A 2.9 kg walking robot stands on smooth metal soles and needs grip on a hard indoor floor.
- The sole's flat underside measures 66 × 118 mm. Its two outer corners have a radius of 3 mm; along the first 35 mm of the inner edge, beside the toe, the metal curves upward.
- Four countersunk screws, heads 5.6 mm across, hold the sole to the ankle from below. Measured from the inner edge they lie at 12 and 35 mm; from the toe at 52 and 98.5 mm.
- Those screws must come out without the part being removed.
- The ankle needs a firm stand: the part should add little height or give.
- One or the other foot carries the full 28 N at every step.
- Left and right soles are mirror images. Ten parts a year.

Grip without much give means a thin sheet of rubber. At 1 mm it adds almost nothing to the ankle's height, and spread over 66 × 118 mm the robot's weight presses with only 28 / 7,788 = 0.0036 MPa, so the rubber hardly yields.

The pad covers the whole flat of the sole and stops where the metal starts to curve, as it couldn't lie flat there. It is cut by laser from sheet, which needs no die for ten pieces, and bonded on.

Four 6 mm holes leave the 5.6 mm screw heads open to a hex key, so the foot comes off with its pad in place.

Both faces are alike. Turned over, the same piece fits the other foot, and one cutting file serves both.

The model, in FreeCAD:

```python
"""Sole pad. Rubber, drawn for the left foot and turned over for the right.

The origin is on the floor below the ankle's centre: the sole's inner edge lies at x = -16, its toe at y = -60, and the pad's top, z = 1, meets the metal.
"""

import FreeCAD as App
import Part
from FreeCAD import Vector

THICK = 2
FACE = 17  # half the case's thickness
LEG_SERVO_WIDTH = 28
HORN_FACE = 19
CROSS_SIDE, SERVO_GAP = LEG_SERVO_WIDTH / 2, 0.5
ROLL_SERVO_Y = CROSS_SIDE + SERVO_GAP + FACE
HEEL_Y = ROLL_SERVO_Y + HORN_FACE  # inside of the rear wall of the ankle's bracket, which stands on the sole
ANKLE_SCREWS = [(x, y) for x in (-4, 19) for y in (-8, HEEL_Y - 12)]
FOOT_IN, FOOT_OUT, TOE_Y, FOOT_HEEL = -20, 50, -60, 58
PAD_T = 1
PAD_HOLE = 6

inner = FOOT_IN + 2 * THICK
pad = Part.makeBox(FOOT_OUT - inner, FOOT_HEEL - TOE_Y, PAD_T, Vector(inner, TOE_Y, 0))

# every upright edge is rounded but the one at the toe's inner corner
square_corner = Vector(inner, TOE_Y, PAD_T / 2)
corners = [
    e for e in pad.Edges
    if abs(e.CenterOfMass.z - PAD_T / 2) < 0.01
    and e.CenterOfMass.distanceToPoint(square_corner) > 1
]
pad = pad.makeFillet(3, corners)

holes = [Part.makeCylinder(PAD_HOLE / 2, PAD_T + 2, Vector(x, y, -1)) for x, y in ANKLE_SCREWS]
pad = pad.cut(holes)

result = pad
Part.show(result)
```
